The swinging head of a cap press is turned by a link that acts on a crank under the head. We need the pin that joins the two. Depths count down from the crank's underside.

- The crank is an 8 mm steel plate with at least 12 mm of metal all round the pin's centre. A fixed lid lies 1.5 mm above it.
- The link's eye holds a plain plastic bush of 8 mm bore. With the bush's flange it fills the depth from 12.5 to 19.5 mm.
- The drive cylinder passes below, so nothing may reach deeper than 24 mm.

At 8 bar the link loads the pin sideways with up to 400 N at 16.5 mm depth, and the pin turns about 80° in the bush at each swing. The link is fitted from below once the head is on the machine, and must come off again for service. We build 150 a year.

The pin hangs from the crank by one end, so its root takes 400 N x 16.5 mm = 6.6 N m.

With 1.5 mm free above the crank there is no room for a nut or head. An M8 thread, 8 mm long, screws in from below and ends flush with the crank's top.

I turn it from 13 mm hexagon bar in free-cutting steel, zinc plated. The hexagon stays on for 12.3 mm. It spaces the link, takes the spanner and gives a broad seat against the crank. A 6.3 mm relief behind the thread lets that seat close fully. The seat matters: if the relief took the bending alone, it would see 6,600 / 24.5 mm³ = 269 MPa. Nothing in the pin's shape keeps the thread tight, and the bush's friction tugs at it both ways as the head swings. So the thread goes in with medium thread locker and is tightened to 10 N m, which presses the seat on with about 10 / (0.2 x 0.008) = 6,250 N. The seat is a ring of 8 to 13 mm, and it takes about 6,250 N x 2.2 mm = 14 N m to start opening it, twice what the link brings.

Below the hexagon the pin is 7.94 mm thick, to turn in the 8 mm bush. A groove with a 6 mm root takes a snap clip, so the link comes off downward. Shoulder and groove are 7.9 mm apart, which leaves the 7 mm eye 0.9 mm of float.

CAD program (OpenSCAD, mm):

```openscad
// Crank pin.

$fn = 96;

BEAM_TOP = 405;
CRANK_T = 8;
CRANK_PLAY = 1.5;
CRANK_Z = BEAM_TOP - CRANK_PLAY - CRANK_T;
LINK_T = 6;
LINK_Z = 376;
PIN_D = 7.94;
CRANK_PIN_NECK = LINK_Z + LINK_T + 1.2 - CRANK_Z;
CRANK_PIN_CLIP = [LINK_Z - 1.45 - CRANK_Z, LINK_Z - 0.7 - CRANK_Z];
RELIEF = [3.15, 2];  // root radius and width behind the M8 thread
FLATS = 13;  // M8 hexagon, across flats

r = PIN_D / 2;
top = CRANK_T;
clip_low = CRANK_PIN_CLIP[0];
clip_high = CRANK_PIN_CLIP[1];

// Revolves the profile (radius, z).
module lathe(profile) {
    rotate_extrude() polygon(profile);
}

module groove(root, z0, z1) {
    lathe([[root, z0], [root + 10, z0], [root + 10, z1], [root, z1]]);
}

module hexagon(flats) {
    circle(d = flats / cos(30), $fn = 6);
}

union() {
    difference() {
        lathe([
            [0, clip_low - 2], [r - 0.6, clip_low - 2], [r, clip_low - 1.4],
            [r, CRANK_PIN_NECK], [4, 0],
            [4, top - 0.8], [3.2, top], [0, top]  // M8 above, fitted with medium thread locker at 10 N m
        ]);
        groove(3, clip_low, clip_high);  // DIN 6799 size 6
        groove(RELIEF[0], 0, RELIEF[1]);
    }
    translate([0, 0, CRANK_PIN_NECK])
        linear_extrude(-CRANK_PIN_NECK) hexagon(FLATS);
}
```
